At the handle end of a mobile lift table, one part closes the base and takes the push of the handle as a person moves up to 474 kg over dry indoor floors. Heights are from the underside of the two side rails and widths from the middle plane: the rails end against it, 50 mm high and 177 to 215 mm out, as does a 5 mm floor plate whose top is at 0, and two handle brackets, 58 mm wide and centred 186 mm out, bear on its rear from 13 mm below to 45 mm above. The pedal crank passes beneath the middle with its top 8 mm below 0, a release cable passes beside it, and two service props 141 mm out butt against the front face to hold up the empty deck; 2,000 are needed a year.

The main loads are the handle's push and the props of an empty deck, so 5 mm mild steel S235 is enough. It is flat and laser-cut.

It is 430 mm wide and rises 50 mm, which covers both rail ends completely. The lower edge has two levels:

- **Ends:** from 145 mm outward the bar drops to 15 mm below the rails. The handle brackets reach 13 mm down, so their full height is backed, and 12 mm of bar remains beside each bracket for welding.
- **Middle:** over a width of 290 mm the edge is only 2.5 mm below the rails. The crank's top is 8 mm down, which leaves nearly 6 mm. At the depth of the ends, the bar would run into the crank.

In the middle the bar therefore covers the upper half of the floor plate's edge, and the exposed half leaves a step for the weld. The props slope down onto the floor plate, so the upper corner of each end meets the bar first, about 25 mm above the plate and beside the deeper ends. Their thrust therefore bends the bar about its joint with the plate: at 1,000 N a prop that is 25 Nm, or about 100 MPa over 60 mm of bar, against the 235 MPa at which S235 yields. All corners have a 4 mm radius.

The part in CadQuery (millimetres):

```python
"""Rear bar."""

import cadquery as cq

STRIP = 4
PLATE = 5
BASE_Y = 215
RAIL_H = 50
REAR_BAR_DROP, REAR_BAR_GAP = 15, 290

far = [(REAR_BAR_GAP / 2, -PLATE / 2), (REAR_BAR_GAP / 2, -REAR_BAR_DROP), (BASE_Y, -REAR_BAR_DROP),
       (BASE_Y, RAIL_H)]

result = (
    cq.Workplane("XY")
    .polyline(far + [(-x, y) for x, y in reversed(far)])
    .close()
    .extrude(PLATE / 2, both=True)
    .edges("|Z")
    .fillet(STRIP)
)
```
